We need one cheek of an indoor exoskeleton's powered hip housing, 120 a year; from the axle, x runs down the thigh, y towards the drive screw and z outward. It seats a 32 x 10 mm bearing at z = 23 to 33, a flanged 10 x 4.5 mm trunnion bush at (151, 42) under 2.65 kN, and a 10 mm stop pin at (31.1, 0.9), ending at z = 30, which it keeps when the housing opens and which loads it with 2.9 kN. A web abuts at z = 25, y = −45, with 4 mm dowels at x = 113 and 159 and M4 screws at 70, 104 and 150; a thigh bar lies on z = 30 from x = 100, y = 20 to 56, with M5 screws at x = 112 and 173, y = 29 and 47; covers meet the edges y = ±60 with M3 screws at x = 25 and 142; an M16 x 1.5 socket sits at (42, −32), encoder M3 screws at (−26, ±9).

The cheek is an 8 mm plate of 7075-T6 from z = 25 to 33, milled in two set-ups. The bearing is 10 mm wide, so a 38 mm boss stands 3.5 mm inward and leaves a 1.5 mm lip behind it.

The thigh bar lies in a groove 3 mm deep and 36.1 mm wide, open at the lower end, so its edges locate it as well as its screws. That leaves 5 mm of wall at the trunnion, enough for the 4.5 mm bush: 2,650 / (10 x 4.5) = 59 MPa. The stop pin is pressed into a blind 9.98 mm seat, 5.1 mm deep, at about 2,900 / (10 x 5) = 58 MPa.

Three pockets, 6 mm deep from inside, take out weight and leave a 2 mm skin. They keep clear of the bar, the trunnion, the stop pin and the web's screws. The cover threads lie at z = 27.5, so that the one at x = 142 passes under the groove. They are drilled in a jig.

CAD program (CadQuery, mm):

```python
"""Hip plate right."""

import math
import cadquery as cq

HIP_RANGE = (-21, 108)
OVERRUN = 2  # the hard stops stand this far past each end
PITCH = {3: 0.5}
CLEAR = {4: 4.5}
SINK = 2.24  # countersunk head, in diameters
LEAD_IN = 0.5
HOUSE_END, HOUSE_HALF, HOUSE_IN, PLATE_T = 180, 60, 25, 8
HOUSE_OUT = HOUSE_IN + PLATE_T
NOSE = (-6, -38, 30, 10)  # start of the slope, end, half width there, radius
POCKET_DEEP = 6
POCKETS = [(58, 172, -36, 14), (-8, 94, 23, 49), (-8, 28, -49, -23)]
COVER_SCREWS, COVER_SCREW_Z, COVER_THREAD = (25, 142), 27.5, 7
SOCKET_AT, SOCKET_D = (42, -32), 16  # M12 power socket with an M16 x 1.5 body
READER_SCREWS = [(-26, -9), (-26, 9)]
WEB_Y = -45
WEB_SCREWS = (70, 104, 150)
WEB_DOWELS = (113, 159)
DOWEL_D = 4
DOWEL_FIT = 0.02
JOINT_BEARING = (20, 32, 10)
JOINT_SEAT = 31.98
SEAT_BOSS, SEAT_LIP = 38, 1.5
AXLE_SHOULDER = HOUSE_OUT - JOINT_BEARING[2]
HUB_R = 18
EYE_R = 9.5
CRANK = 40
CRANK_REST = -57  # from +y toward +x, with the joint straight
BUSH_D = 10
STOP_D, STOP_ARM, STOP_SUNK = 10, 21, 5  # one pin stops the crank in flexion and the lever's tail in extension
STOP_SEAT = 9.98  # the pin is pressed into the right plate
TRUNNION = (151, 42)
BAR_EDGES = (20, 56)
BAR_SUNK = 3
BAR_START = 100
SLIDE_PLAY = 0.1
BAR_FLOOR = HOUSE_OUT - BAR_SUNK
BAR_SCREWS = [(x, y) for x in (112, 173) for y in (29, 47)]


def sin(degrees):
    return math.sin(math.radians(degrees))


def cos(degrees):
    return math.cos(math.radians(degrees))


def panel(x0, x1, y0, y1, z, height, radius=8):
    return (
        cq.Workplane("XY", origin=(x0, y0, z))
        .box(x1 - x0, y1 - y0, height, centered=False)
        .edges("|Z")
        .fillet(radius)
    )


CENTRE = [(0, 0)]
CRANK_FLANK = math.degrees(math.acos((HUB_R - EYE_R) / CRANK))


def stop_pin():
    """In the housing: against the crank's flank, just past full flexion."""
    angle = CRANK_REST + HIP_RANGE[1] + OVERRUN + CRANK_FLANK
    out = HUB_R + STOP_D / 2
    return out * sin(angle) - STOP_ARM * cos(angle), out * cos(angle) + STOP_ARM * sin(angle)


near, far = BAR_EDGES[0] - SLIDE_PLAY / 2, BAR_EDGES[1] + SLIDE_PLAY / 2
outside = cq.Workplane("XY", origin=(0, 0, HOUSE_OUT))
inside = cq.Workplane(cq.Plane((0, 0, HOUSE_IN), (1, 0, 0), (0, 0, -1)))

start, tip, half, radius = NOSE
side = [(HOUSE_END, HOUSE_HALF), (start, HOUSE_HALF), (tip, half)]
part = (
    cq.Workplane("XY", origin=(0, 0, HOUSE_IN))
    .polyline(side + [(x, -y) for x, y in reversed(side)])
    .close()
    .extrude(PLATE_T)
    .edges("|Z")
    .edges("not >X")
    .fillet(radius)
)

for pocket in POCKETS:
    part = part.cut(panel(*pocket, HOUSE_IN, POCKET_DEEP))
part = part.cut(panel(BAR_START - 1, HOUSE_END + 20, near, far, BAR_FLOOR, BAR_SUNK))

# bearing seat
boss_start = AXLE_SHOULDER - SEAT_LIP
part = part.union(
    cq.Workplane("XY", origin=(0, 0, boss_start)).circle(SEAT_BOSS / 2).extrude(HOUSE_IN - boss_start)
)
part = (
    part.copyWorkplane(outside)
    .pushPoints(CENTRE)
    .cskHole(JOINT_SEAT, JOINT_SEAT + 2 * LEAD_IN, 90, JOINT_BEARING[2])
    .copyWorkplane(outside)
    .pushPoints(CENTRE)
    .hole(JOINT_BEARING[1] - 3)
)

# trunnion and stop pin, from the inside
stop_x, stop_y = stop_pin()
part = (
    part.copyWorkplane(inside)
    .pushPoints([(TRUNNION[0], -TRUNNION[1])])
    .cskHole(BUSH_D, BUSH_D + 2 * LEAD_IN, 90)
    .copyWorkplane(inside)
    .pushPoints([(stop_x, -stop_y)])
    .hole(STOP_SEAT, STOP_SUNK + 0.1)
    .edges(cq.selectors.NearestToPointSelector((stop_x, stop_y, HOUSE_IN)))
    .chamfer(LEAD_IN)
)

# holes through the plate, from the outside
part = (
    part.copyWorkplane(outside)
    .pushPoints([(x, WEB_Y) for x in WEB_DOWELS])
    .hole(DOWEL_D + DOWEL_FIT)
    .copyWorkplane(outside)
    .pushPoints(READER_SCREWS)
    .hole(3)
    .copyWorkplane(outside)
    .pushPoints([(x, WEB_Y) for x in WEB_SCREWS])
    .cskHole(CLEAR[4], 4 * SINK, 90)
    .copyWorkplane(outside)
    .pushPoints(BAR_SCREWS)
    .hole(5)
    .copyWorkplane(outside)
    .pushPoints([SOCKET_AT])
    .hole(SOCKET_D)
)

# blind threads for the cover, with the tap drill three pitches deeper
for way in (-1, 1):
    edge = cq.Workplane(cq.Plane((0, way * HOUSE_HALF, COVER_SCREW_Z), (1, 0, 0), (0, way, 0)))
    part = (
        part.copyWorkplane(edge)
        .pushPoints([(x, 0) for x in COVER_SCREWS])
        .cboreHole(3 - PITCH[3], 3, COVER_THREAD, COVER_THREAD + 3 * PITCH[3])
    )

result = part
```
